- Backbone of a 64 g toy quadcopter; also keeps walls off its rotors sideways. 100,000 a year.
- Datum: centre, z = 0 at guard level, x aft; mm.
- Motors: cans 8.5 x 20, tops at z -0.1, 71 out on the 45° diagonals; 0.27 N lift, 3 mN m stalled. Blades: radius 35, down to z 3.7.
- Cup under each motor: rim at z -9; two 0.8 loops across the arm, 5.55 from the axis, openings 2.4 wide, their bars' undersides at z -4.
- Upright hoops clip on 42.2 from each rotor axis, across the arm: bore 1.8, mouth 1.2, length 4.4.
- Board: underside z -0.3; screws at (0, ±16), 2.2 mm pin holes at (-19.8, -4.4) and (21.5, 4.6).
- Body screws, 1.7 mm, from below: (±61, 0), (0, ±21).
- Battery holder: top z -3.5, 3.8 holes at (0, ±16).
- Battery: slides in from aft under the frame until its front is at x -17.8; top z -5.5, and it may swell by 0.5. The board's pigtail for it, two 1.6 wires, runs aft under the board from pads at (17.5, ±1.8).
- Two 0.9 leads per motor run to the centre and end in a plug 7.95 wide. It goes up from below, then slides inward into a socket under the board, 7.95 wide and 2 high, from 7.2 to 14.8 out on the diagonal.
- Indoor crashes.

Guards, arms and board all lie near one level plane, so one PA6 moulding can carry them all, and nylon bends in a crash.

- **Guard:** 1.6 mm rings at 42.2 mm radius suit the hoops' clips; collars keep these in place. S-shaped spokes give inward, and bows join the rings. The front and rear bows carry the screw eyes at x ±61.
- **Motor caps:** four ribs 8.3 mm apart grip the 8.5 mm can. Two lugs reach 6 mm out, 0.45 mm into the loops. Over the loop's free 5 mm that strains it by 1.5 x 0.8 x 0.45 / 5² = 2.2%.
- **Arms:** channels 4.2 x 4.4 mm, open below, hide the leads. Tabs under the roof windows hold them, and the windows let the mould form the tabs without slides. Arm tops stay 2.8 mm under the blades.
- **Tray:** pins and screw posts hold the board; pegs below locate the battery holder.

A central sprue, drilled out later, feeds all arms alike.

CAD program (build123d, mm):

```python
"""Frame."""

import math
from functools import cache
from build123d import *

ARM = 71                                    # centre to rotor axis
CORNERS = {"front right": 135, "front left": 225, "rear left": 315, "rear right": 45}
TURNS = dict(zip(CORNERS, (-1, 1, -1, 1)))  # 1: anticlockwise from above
DRAFT, SHUT_OFF = 0.7, 4                    # on walls, and where steel of the mould shuts on steel
RING_R, RING_D = 42.2, 1.6
SMALL_R, SMALL_D = 14.3, 1.5
SPOKES, SPOKE_D = 3, 1.4
BOW_R, BOW_D = 12.5, 1.4
CLIP_D = 4.4
COLLAR_AT, COLLAR_T = 2.4, 1.5              # inner face from the clip's middle; length
DECK, KEEL = 0.9, -3.5                      # top and underside of the arms
ARM_W, CHANNEL_W, ARM_ROOT, ARM_ROOF = 4.2, 2.6, 22.8, -0.1
STRAP = (-0.45, 0.55)                       # underside and top
WINDOW_AT, WINDOW_L, WINDOW_PITCH, WINDOWS = 8.7, 6.4, 11.8, 4
TAB_L, TAB_GAP, TAB_T = 3, 0.8, 0.8         # the leads are pressed straight in between a pair of tabs under each window
CAP_D, CAP_BORE, CAP_ROOF, CAP_FOOT, CAP_HOLE = 10.6, 9, -0.1, -9, 3.2
LUG_W, LUG_OUT, LUG_TOP = 2.2, 6, -4.2      # a square barb of 0.45 strains the loop by 2.2%
RIB_W, RIB_GRIP = 1.2, 0.2                  # crush ribs, and how tight they are on the can
PIP_D, PIP_H, PIP_AT = 1.4, 0.6, 9          # pips under the anticlockwise propellers and their arms show which belong together
CAN_D = 8.5
DUCT_BORE = 2.1
PILOT = 1.35
CLEAR = 1.9
HEAD_D = 3.2
BOSS_D = 3.6
END_SCREW, WING_SCREW, BOARD_SCREW = 61, 21, 16             # from the centre
EYE_D = 5.6
EYE_SEAT = -0.1
TRAY_FLOOR, TRAY_RIM, TRAY_WALL = -2.8, -0.9, 0.8
TRAY_FRONT, TRAY_REAR = -22, 25.6
TRAY_SIDE = [(19, 11.4), (9.5, 17.2), (3.2, 24.2)]          # from well to wing screw, alike in front and behind
SPRUE_HOLE = 4                              # where the sprue is drilled out
POST_RIB = 0.8                              # ties each of the board's screw posts to the wells' walls
END_WINDOW = [(8.8, 0), (14, 5.2), (17.6, 5.2), (17.6, -5.2), (14, -5.2)]       # between the rails
SIDE_WINDOW = [(0.6, 9.4), (7.8, 16.6), (3.6, 21.2), (2.6, 18), (2.6, 13.6), (0.6, 12.8)]       # beside the screw posts
CORNER_WINDOW = [(15.8, 7.2), (20.6, 7.2), (18.6, 10)]
WELL_W, WELL_WALL, WELL_END = 8.6, 1.2, 0.9     # a well under each arm's root takes the motor's plug; its walls run through to the opposite arm
WELL_RISE, WELL_ROOF = 18.2, 20             # beyond the board the walls rise to a roof, which carries the arm
BOARD_T = 0.8
BOARD_Z = -0.3
BOARD_PINS = [(-19.8, -4.4), (21.5, 4.6)]
PIN_D = 1.9
PIN_POST = 3.2
TAB_HALF = 8
BOARD_TOP = BOARD_Z + BOARD_T
PICOLOCK = (7.6, 7.95, 2, (5.6, 6.4, 1.4))
MOTOR_SOCKET_AT = 7.2                       # its row of pins, from the centre
PIGTAIL_D = 1.6
SUPPLY_PADS = [(17.5, -1.8), (17.5, 1.8)]
CELL_T = 7.5
CELL_FOOT = -13
CELL_SWELL = 0.5
BAY_FRONT = -20.6
PAD_T = 4
PAD_SQUEEZE = 1.2
RAIL_AT, RAIL_W, RAIL_RAMP = 6.3, 0.8, 4    # rails under the tray roof the cell, and ramp in at 20 degrees
CELL_FRONT = BAY_FRONT + PAD_T - PAD_SQUEEZE
CELL_ROOF = CELL_FOOT + CELL_T + CELL_SWELL
SIDES = (1, -1)


def polar(radius, angle):
    return radius * math.cos(math.radians(angle)), radius * math.sin(math.radians(angle))


def both_sides(half):
    """A whole outline from its half at +y."""
    return [(x, -y) for x, y in half] + half[::-1]


def prism(outline, z0, z1, taper=0):
    with BuildPart() as p:
        with BuildSketch(Plane.XY.offset(z0)):
            Polygon(*outline, align=None)
        extrude(amount=abs(z1 - z0), dir=(0, 0, math.copysign(1, z1 - z0)), taper=taper)
    return p.part


def slab(profile, half):
    """A side view (x, z), drawn out to both sides."""
    with BuildPart() as p:
        with BuildSketch(Plane.XZ):
            Polygon(*profile, align=None)
        extrude(amount=half, both=True)
    return p.part


def block(x0, x1, y0, y1, z0, z1):
    return Solid.make_box(abs(x1 - x0), abs(y1 - y0), abs(z1 - z0), Plane((min(x0, x1), min(y0, y1), min(z0, z1))))


def wedge(x, half, z0, z1, reach):
    """A block across y, 2 x half long at z0, whose ends lean out upward as a mould's shut-off needs."""
    top = half + (z1 - z0) * math.tan(math.radians(SHUT_OFF))
    return slab([(x - half, z0), (x + half, z0), (x + top, z1), (x - top, z1)], reach)


def post(x, y, d, z0, z1, draft=DRAFT):
    """A round boss or hole of diameter d at z0 that narrows toward z1."""
    high, plane = abs(z1 - z0), Plane((x, y, z0), z_dir=(0, 0, z1 - z0))
    if not draft:
        return Solid.make_cylinder(d / 2, high, plane)
    return Solid.make_cone(d / 2, d / 2 - high * math.tan(math.radians(draft)), high, plane)


def turned(profile):
    """A profile (radius, z) revolved about z."""
    with BuildPart() as p:
        with BuildSketch(Plane.XZ):
            Polygon(*profile, align=None)
        revolve(axis=Axis.Z)
    return p.part


def rod(centre, radius, d, start=0, arc=360):
    """A round rod bent to an arc in the xy plane."""
    with BuildPart() as p:
        with BuildSketch(Plane.XZ):
            with Locations((radius, 0)):
                Circle(d / 2)
        revolve(axis=Axis.Z, revolution_arc=arc)
    return p.part.moved(Pos(*centre) * Rot(0, 0, start))


def collars():
    """The two collars that keep a clip in place, on a ring where it crosses +y."""
    one = turned([(0, 0), (CLIP_D / 2 - 0.3, 0.1), (CLIP_D / 2, 0.4), (CLIP_D / 2, 0.7), (CLIP_D / 2 - 0.5, 1), (1.05, COLLAR_T - 0.2), (0, COLLAR_T)])
    return [one.moved(Rot(0, 0, -side * math.degrees(COLLAR_AT / RING_R)) * Pos(0, RING_R) * Rot(0, 90 * side, 0)) for side in SIDES]


def window_places():
    return [-WINDOW_AT - k * WINDOW_PITCH for k in range(WINDOWS)]


def arm_window(x, z0):
    """A window in the arm's roof, cut down to z0."""
    sides = prism(both_sides([(x - WINDOW_L, CHANNEL_W / 2 + 0.1), (x + WINDOW_L, CHANNEL_W / 2 + 0.1)]), DECK + 0.1, z0, DRAFT)
    return sides & wedge(x, WINDOW_L / 2 - (DECK - z0) * math.tan(math.radians(SHUT_OFF)), z0, DECK + 0.1, ARM_W)


def lug_flanks():
    """The room between the flanks of a cap's lugs, which narrows downward."""
    return wedge(0, LUG_W / 2 - 0.2, LUG_TOP - 3, DECK, CAP_D)


@cache
def guard():
    """Ring, small ring and wavy spokes about one rotor."""
    bend = (RING_R - SMALL_R) / 4
    with BuildPart() as p:
        add(rod((0, 0), RING_R, RING_D, 60))
        add(rod((0, 0), SMALL_R, SMALL_D, 180))
        with PolarLocations(0, SPOKES):
            add(rod((SMALL_R + bend, 0), bend, SPOKE_D, 0, 180))
            add(rod((RING_R - bend, 0), bend, SPOKE_D, 180, 180))
        with PolarLocations(0, 2):
            add(collars())
    return p.part


@cache
def arm():
    """One arm with its motor cap and guard, about the rotor's axis."""
    root, half, r = ARM_ROOT - ARM, ARM_W / 2, CAP_D / 2
    with BuildPart() as lugs:                                                   # for the cage's loops
        with BuildSketch(Plane.YZ):
            Polygon((r - 0.4, 0), (r + 0.03, 0), (r + 0.1, LUG_TOP), (LUG_OUT, LUG_TOP), (LUG_OUT, LUG_TOP - 0.6), (r - 0.4, LUG_TOP - 2.6), align=None)
            mirror(about=Plane.YZ)
        extrude(amount=LUG_W, both=True)
        add(lug_flanks(), mode=Mode.INTERSECT)
    with BuildPart() as tabs:
        with BuildSketch(Plane.YZ):
            Polygon((TAB_GAP / 2 + 0.4, KEEL), (half - 0.4, KEEL), (half - 0.4, KEEL + TAB_T), (TAB_GAP / 2, KEEL + TAB_T), (TAB_GAP / 2, KEEL + 0.4), align=None)
            mirror(about=Plane.YZ)
        extrude(amount=TAB_L / 2, both=True)
    with BuildPart() as p:
        add(guard())
        with BuildSketch(Plane.YZ.offset(root)):
            Polygon((-half + 0.05, KEEL), (half - 0.05, KEEL), (half, 0), (half - 0.02, DECK), (0.02 - half, DECK), (-half, 0), align=None)
        extrude(amount=-root)
        add(block(0, SMALL_R - 0.1, -half, half, *STRAP))                       # strap to the small ring
        add(turned([(0, CAP_FOOT), (r - 0.1, CAP_FOOT), (r, 0), (r - 0.02, DECK - 0.3), (r - 0.3, DECK), (0, DECK)]))
        add(lugs.part)
        add(post(0, 0, CAP_BORE, CAP_FOOT, CAP_ROOF), mode=Mode.SUBTRACT)
        for angle in (45, 135, 225, 315):
            grip = (CAN_D - RIB_GRIP) / 2
            add(slab([(grip, CAP_ROOF + 0.2), (grip, CAP_FOOT + 1), (CAP_BORE / 2 + 0.2, CAP_FOOT + 0.1), (CAP_BORE / 2 + 0.2, CAP_ROOF + 0.2)], RIB_W / 2), rotation=(0, 0, angle))
        add(post(0, 0, CAP_HOLE, CAP_ROOF, DECK, 0), mode=Mode.SUBTRACT)
        # wire channel, open below, and its slot through the cap
        add(prism(both_sides([(root - 1, CHANNEL_W / 2), (-r - 0.2, CHANNEL_W / 2)]), KEEL, ARM_ROOF, DRAFT), mode=Mode.SUBTRACT)
        add(prism(both_sides([(-r - 0.6, DUCT_BORE / 2 + 0.1), (1 - CAN_D / 2, DUCT_BORE / 2 + 0.1)]), CAP_FOOT, CAP_ROOF, DRAFT), mode=Mode.SUBTRACT)
        for x in window_places():
            add(arm_window(x, KEEL + TAB_T), mode=Mode.SUBTRACT)
            add(tabs.part.moved(Pos(x, 0, 0)))
    return p.part


def tray_outline(inset=0):
    half = [(TRAY_FRONT, TAB_HALF), *[(-x, y) for x, y in TRAY_SIDE], *TRAY_SIDE[::-1], (TRAY_REAR, TAB_HALF - 1)]
    with BuildSketch() as s:
        Polygon(*both_sides(half), align=None)
        if inset:
            offset(amount=-inset, kind=Kind.INTERSECTION)
    return s.sketch


@cache
def tray():
    """The middle of the frame: board posts, a well for each motor's plug, and the cell's roof."""
    w, end, mouth = WELL_W / 2, ARM_ROOT + WELL_END, MOTOR_SOCKET_AT + PICOLOCK[0]
    with BuildPart() as p:
        extrude(tray_outline().moved(Pos(0, 0, KEEL)), amount=TRAY_RIM - KEEL, dir=(0, 0, 1))
        extrude(tray_outline(TRAY_WALL).moved(Pos(0, 0, TRAY_FLOOR)), amount=3, dir=(0, 0, 1), mode=Mode.SUBTRACT)
        with PolarLocations(0, 4, start_angle=45):
            add(slab([(0, KEEL), (end, KEEL), (end, DECK), (WELL_ROOF, DECK), (WELL_RISE, TRAY_RIM), (0, TRAY_RIM)], w + WELL_WALL) - block(0, WELL_ROOF, -w, w, TRAY_FLOOR, DECK))
            add(block(mouth, ARM_ROOT, -w, w, KEEL, ARM_ROOF), mode=Mode.SUBTRACT)
            add(block(ARM_ROOT, end, -CHANNEL_W / 2 - 0.05, CHANNEL_W / 2 + 0.05, KEEL, ARM_ROOF), mode=Mode.SUBTRACT)
        for x, y in board_screws():
            add(post(x, y, BOSS_D + 0.4, TRAY_FLOOR, BOARD_Z))
            add(post(x, y, BOSS_D, KEEL, KEEL - 2.2))                           # also locates the cell holder
            add(post(x, y, PILOT, BOARD_Z, KEEL - 2.2, 0), mode=Mode.SUBTRACT)
        for x, y in BOARD_PINS:
            add(post(x, y, PIN_POST, TRAY_FLOOR, BOARD_Z))
            add(turned([(0, BOARD_Z), (PIN_D / 2, BOARD_Z), (PIN_D / 2, BOARD_TOP), (PIN_D / 2 - 0.3, BOARD_TOP + 0.5), (0, BOARD_TOP + 0.5)]).moved(Pos(x, y, 0)))
            add(post(x, y, PIN_POST / 2, KEEL, TRAY_RIM - 0.4), mode=Mode.SUBTRACT)
        add(block(TRAY_REAR - TRAY_WALL, TRAY_REAR, -w, w, TRAY_RIM, BOARD_Z))  # its notches keep the pigtail from flexing at the pads
        for x, y in SUPPLY_PADS:
            add(block(TRAY_REAR - 1, TRAY_REAR, y - PIGTAIL_D / 2, y + PIGTAIL_D / 2, BOARD_Z - PIGTAIL_D, BOARD_Z), mode=Mode.SUBTRACT)
        for side in SIDES:
            rail = [(CELL_FRONT, KEEL), (CELL_FRONT + 0.2, CELL_ROOF), (TRAY_REAR - RAIL_RAMP, CELL_ROOF), (TRAY_REAR, KEEL)]
            add(slab(rail, RAIL_W / 2).moved(Pos(0, side * RAIL_AT, 0)))
            add(post(0, side * WING_SCREW, CLEAR, KEEL, TRAY_FLOOR, 0), mode=Mode.SUBTRACT)
            add(block(-POST_RIB / 2, POST_RIB / 2, side * (w + 2 * WELL_WALL), side * (BOARD_SCREW - PILOT), TRAY_FLOOR, TRAY_RIM))
            windows = [END_WINDOW] + [[(x, y * way) for x, y in outline] for outline in (SIDE_WINDOW, CORNER_WINDOW) for way in SIDES]
            add([prism([(side * x, y) for x, y in outline], KEEL, TRAY_FLOOR) for outline in windows], mode=Mode.SUBTRACT)
    return p.part


@cache
def frame_as_moulded():
    half = ARM / math.sqrt(2)
    beyond = math.sqrt((RING_R + BOW_R) ** 2 - half ** 2)
    sweep_angle = math.degrees(math.atan2(half, beyond))
    with BuildPart() as p:
        add(tray())
        with PolarLocations(ARM, 4, start_angle=45):
            add(arm())
        with PolarLocations(0, 4):
            add(rod((half + beyond, 0), BOW_R, BOW_D, 180 - sweep_angle, 2 * sweep_angle))
        add([post(*polar(ARM + PIP_AT, angle), PIP_D, STRAP[0], STRAP[0] - PIP_H) for name, angle in CORNERS.items() if TURNS[name] > 0])
        for x in (-END_SCREW, END_SCREW):                                       # eyes for the nose and tail screws
            add(post(x, 0, EYE_D, -DECK, DECK, 0))
            add(post(x, 0, HEAD_D + 0.4, -DECK, EYE_SEAT, 0), mode=Mode.SUBTRACT)
            add(post(x, 0, CLEAR, EYE_SEAT, DECK, 0), mode=Mode.SUBTRACT)
    return p.part


def board_screws():
    return [(0, side * BOARD_SCREW) for side in SIDES]


with BuildPart() as p:
    add(frame_as_moulded())
    Hole(SPRUE_HOLE / 2)

result = p.part
```
